- Part of a small roller gear in a powered elbow. It gathers the drive of three planet rollers and passes it on to a roller clutch.
- Datum: the axis, with z = 0 at the clutch cam's end face.
- Planets: start at z = 3.0. Their three pins, with 2.5 mm stubs, stand on a 10.04 mm radius at 0, 120 and 240 degrees.
- Clutch: four 2.5 mm pins, 6 mm long, on a 12.3 mm radius at ±34 and 180 ±34 degrees, must reach 3.2 mm below z = 0.
- Centre: a 3.96 mm stub of the clutch shaft, up to z = 2.8. The carrier turns a few degrees on it.
- All round: a fixed 30 mm bore.
- 0.25 N m at peak, 2,300 rpm, in grease.
- 60 wanted each year.

The forces are small: 0.25 N m on two driving pins at 12.3 mm is 10 N each. What counts is holding seven pins straight in a 3 mm gap. A disc of stainless 303, turned and then drilled, does that without heat treatment, which could shift the holes.

It is 2.6 mm thick and leaves 0.2 mm to the cam and to the planets. At 29 mm across it clears the fixed bore by 0.5 mm all round, with 1 mm of metal left outside the outer holes.

All seven holes are 2.48 mm, a press fit for 2.5 mm, so one drill and reamer serve them all. The planets' holes are held within 0.04 mm of position, since the rollers find their own place and the pins must not fight them. The 4.00 mm centre bore runs on the stub with 0.04 mm of play.

The part in CadQuery (millimetres):

```python
"""Planet carrier. Here z = 0 is the cam's far end face, 4.2 below the brief's datum."""

import math
import cadquery as cq


def polar(radius, angle, centre=(0, 0)):
    return (centre[0] + radius * math.cos(math.radians(angle)), centre[1] + radius * math.sin(math.radians(angle)))


def circle_of(radius, count, start=0, centre=(0, 0)):
    return [polar(radius, start + 360 * k / count, centre) for k in range(count)]


TIGHT = 0.02
RING_BORE = 30
CAM_STUB = 4
RELEASE_ANGLE = 34
RELEASE_PINS = [polar(12.3, end + side * RELEASE_ANGLE) for end in (0, 180) for side in (-1, 1)]
CARRIER_D, CARRIER_START, CARRIER_END = 29, 4.4, 7
SUN_D = 10
PLANET_D = (RING_BORE - SUN_D) / 2
PRELOAD = 0.08
PLANET_STUB = 2.5
PLANET_PINS = circle_of((SUN_D + PLANET_D + PRELOAD) / 2, 3)  # the planets run inside a thin ring that gives, so the preload moves them 0.04 outward

carrier = (
    cq.Workplane("XY", origin=(0, 0, CARRIER_START))
    .circle(CARRIER_D / 2)
    .extrude(CARRIER_END - CARRIER_START)
    .faces(">Z")
    .edges()
    .chamfer(0.2)
    .faces(">Z")
    .workplane(origin=(0, 0, CARRIER_END))
    .hole(CAM_STUB)
    .pushPoints(PLANET_PINS + RELEASE_PINS)
    .hole(PLANET_STUB - TIGHT)
)

result = carrier
```
